Job: to join a prosthesis's shank tube to its ankle actuator, and to stop the ankle at 45° each way. Origin at the actuator's axis: x forward, y up, z sideways.
- Tube clamp on y 72: M6 on a 36 mm square, with a 35 mm sleeve that goes 6.8 mm in. The tube, 30 mm with a 2 mm wall, bears with its end at y 65.
- Two frames below, at y 63: M5 at x ±27.5, 4 mm dowels at ±11, z ±23.2. Gearbox ring: M3 at x ±23.5, 3 mm dowels at ±12, z -44.8.
- Brackets on the sides at z ±49: M3 at x ±29.5, y 67.5; a cable clip, M4 at x 10, at +z.
- A crank turns at z -10.8 to -5.55, with a rim of 51 mm radius. Its two horns reach 62 mm, and at 45° their flat faces stand upright at x ±16. Beside it, at z -12 to -10.8, turns the gearbox's flange, of 52.6 mm radius; one frame's inner face lies at z -12.
- Loads: 3,337 N down the tube; 182.6 N m on the stop.
- Four a year.

The stop decides the shape. A tooth 32 mm wide hangs from the block to y 53, 2 mm short of the crank's rim and 0.4 mm clear of the gearbox's flange, so both horns land flat on its sides. The force is about 182.6 / 0.0564 = 3.2 kN on 35 mm², or 92 MPa, and the tooth's root bends to only some 19 MPa. Milled in one with the block, from 7075-T6, it has no screws to work loose.

The block is 9 mm thick. The sleeve's pilot is 7 mm deep and leaves a 2 mm floor under the tube. The impact shears that floor at 3,337 / (π × 30 × 2) = 18 MPa. Bending governs: held round its 35 mm edge and loaded on the middle of the tube's wall, 28 mm across, the floor sees 3,337 / (4π) × (1 - (28 / 35)²) × 6 / 2² = 143 MPa. 7075-T6 yields at some 500 MPa, so it holds.

Five windows go right through between the screw rows, to save mass. Two of them leave a bridge between them for the clip's thread. Dowel holes and tooth are cut in one holding, so that the stop comes at the same angle both ways. Screws into the frames are countersunk, since the clamp and its neighbours lie on top.

The model, in build123d:

```python
"""Top block."""

import math
from typing import NamedTuple
from build123d import *

def both_sides(x, y):
    return [(-x, y), (x, y)]


PITCH = {2.5: 0.45, 3: 0.5, 4: 0.7, 5: 0.8, 6: 1.0, 8: 1.25}
CLEARANCE = {2.5: 2.9, 3: 3.4, 4: 4.5, 5: 5.5, 6: 6.6, 8: 9}
SUNK_HEAD = 2.24  # ISO 10642: head over thread
ADAPTER_HOLES = [(x, z) for x in (-18, 18) for z in (-18, 18)]  # prosthetic four-hole pattern: M6 on a 36 mm square
LEAD_IN = 0.3
DOWEL_PLAY = 0.03
CARRIER_THICK = 8
CARRIER_FLANGE = 1.2
GEAR_GAP = 21
GEARBOX_LENGTH = 2 * CARRIER_THICK + GEAR_GAP
LUG_TOP = 63
LUG_ROW = 12.4
LUG_DOWELS = (-11, 11)
REAR_RING_ROW = 3
REAR_RING_SCREWS, REAR_RING_DOWELS = (-23.5, 23.5), (-12, 12)
BLOCK_TOP, BLOCK_HALF, BLOCK_WIDE = 72, 34, 49
BLOCK_SCREWS, BLOCK_EDGE_SCREWS = (-27.5, 27.5), both_sides(29.5, (LUG_TOP + BLOCK_TOP) / 2)
CLAMP_ROOT = 1
PILOT_D = 35
PILOT_DEPTH = 7
LEAD_CLIP_X = 10
FRAME_IN = 12
FRAME_ROW = FRAME_IN - CARRIER_FLANGE + LUG_ROW
TOOTH_HALF = 16
TOOTH_TIP = 53
TOOTH_SPAN = (-11.5, -5)
X, Y, Z = Vector(1, 0, 0), Vector(0, 1, 0), Vector(0, 0, 1)
PLAN = Plane((0, 0, 0), x_dir=X, z_dir=-Y)  # its x and y are the leg's x and z


def loop(corners, radius=0):
    """A face through corners (x, y). A third value is that corner's own radius, or "arc" for a point on an arc between its neighbours."""
    ends = [k for k, c in enumerate(corners) if "arc" not in c]
    edges = []
    for a, b in zip(ends, ends[1:] + ends[:1]):
        between = corners[(a + 1) % len(corners)]
        edges.append(Edge.make_three_point_arc(corners[a][:2], between[:2], corners[b][:2]) if "arc" in between else Edge.make_line(corners[a][:2], corners[b][:2]))
    face = Face(Wire(edges))
    for corner in (corners[k] for k in ends):
        if size := corner[2] if len(corner) > 2 else radius:
            face = face.fillet_2d(size, [min(face.vertices(), key=lambda v: (Vector(v) - Vector(corner[:2])).length)])
    return face if face.normal_at().Z > 0 else -face


def slab(faces, start, end, mode=Mode.ADD, plane=Plane.XY):
    """Extrudes outlines from one height to another."""
    for face in faces if isinstance(faces, list) else [faces]:
        extrude(plane.offset(start) * face, amount=end - start, dir=plane.z_dir, mode=mode)


def oblong(x0, x1, y0, y1, radius=0):
    return loop([(x0, y0), (x1, y0), (x1, y1), (x0, y1)], radius)


def at_z(points, z):
    return [(x, y, z) for x, y in points]


def at_y(points, y):
    return [(x, y, z) for x, z in points]


def facing(point, out):
    return Location(Plane(Vector(point), z_dir=out))


class Bore(NamedTuple):
    """A hole. kind: plain, sunk (countersunk), thread, pin (reamed) or seat (bored, flat floor); mouth: the diameter of its chamfer."""
    kind: str
    d: float
    depth: float
    through: bool = True
    mouth: float = 0

    @property
    def core(self):
        return round(self.d - PITCH[self.d], 2) if self.kind == "thread" else self.d

    @property
    def drilled(self):
        """The depth to which the drill's full diameter goes."""
        return self.depth + (0 if self.through else 3.5 * PITCH[self.d] if self.kind == "thread" else 0.6 if self.kind == "pin" else 0)

    def tool(self):
        r, edge = self.d / 2, max(self.mouth - self.d, 0) / 2
        wall = [(r + edge, 0), (r, -edge)] if edge else [(r, 0)]
        floor = [(r, -self.depth), (0, -self.depth)]
        if not self.through and self.kind in ("thread", "pin"):
            core = self.core / 2 if self.kind == "thread" else r - 0.1
            floor = [floor[0], (core, -self.depth), (core, -self.drilled), (0, -self.drilled - core * math.tan(math.radians(20)))]
        return Solid.revolve(Plane.XZ * loop([(0, 0), *wall, *floor]), 360, Axis.Z)


def sunk(size, depth):
    return Bore("sunk", CLEARANCE[size], depth, True, SUNK_HEAD * size)


def thread(size, depth, through=False):
    return Bore("thread", size, depth, through)


def pin(d, depth, through=False):
    return Bore("pin", d, depth, through, d + 2 * LEAD_IN)


def holes(bore, points, out=Z):
    """Cuts one kind of hole at each point of a face that looks along out."""
    tool = bore.tool()
    add([tool.moved(facing(p, out)) for p in points], mode=Mode.SUBTRACT)


PILOT = Bore("seat", PILOT_D, PILOT_DEPTH, False, PILOT_D + 2 * CLAMP_ROOT + 0.4)  # takes a tube clamp's sleeve; the tube's end bears on its floor
GEAR_FACE = FRAME_IN - CARRIER_FLANGE  # the gearbox's output face lies at z = -GEAR_FACE

thick, rear_row = BLOCK_TOP - LUG_TOP, REAR_RING_ROW - GEARBOX_LENGTH - GEAR_FACE
with BuildPart() as block:
    slab(oblong(-BLOCK_HALF, BLOCK_HALF, -BLOCK_WIDE, BLOCK_WIDE, 2), -BLOCK_TOP, -LUG_TOP, plane=PLAN)
    slab([oblong(-24.5, LEAD_CLIP_X - 4.5, 29.5, 45.5, 4.2), oblong(LEAD_CLIP_X + 4.5, 24.5, 29.5, 45.5, 4.2), oblong(-24, 24, -40, -30.5, 4.2), oblong(-30.5, -21.5, -12.5, 12.5, 4.2),
          oblong(21.5, 30.5, -12.5, 12.5, 4.2)], -BLOCK_TOP, -LUG_TOP, Mode.SUBTRACT, PLAN)
    slab(oblong(-TOOTH_HALF, TOOTH_HALF, *TOOTH_SPAN), -LUG_TOP, -TOOTH_TIP, plane=PLAN)
    holes(PILOT, [(0, BLOCK_TOP, 0)], Y)
    holes(thread(6, thick, True), at_y(ADAPTER_HOLES, BLOCK_TOP), Y)
    holes(sunk(5, thick), [(x, BLOCK_TOP, z) for x in BLOCK_SCREWS for z in (-FRAME_ROW, FRAME_ROW)], Y)
    holes(sunk(3, thick), [(x, BLOCK_TOP, rear_row) for x in REAR_RING_SCREWS], Y)
    holes(pin(4 + DOWEL_PLAY, 6), [(x, LUG_TOP, z) for x in LUG_DOWELS for z in (-FRAME_ROW, FRAME_ROW)], -Y)
    holes(pin(3 + DOWEL_PLAY, 4.5), [(x, LUG_TOP, rear_row) for x in REAR_RING_DOWELS], -Y)
    for side in (-1, 1):
        holes(thread(3, 8.5), at_z(BLOCK_EDGE_SCREWS, side * BLOCK_WIDE), Z * side)
    holes(thread(4, 7), [(LEAD_CLIP_X, BLOCK_EDGE_SCREWS[0][1], BLOCK_WIDE)])

result = block.part
```
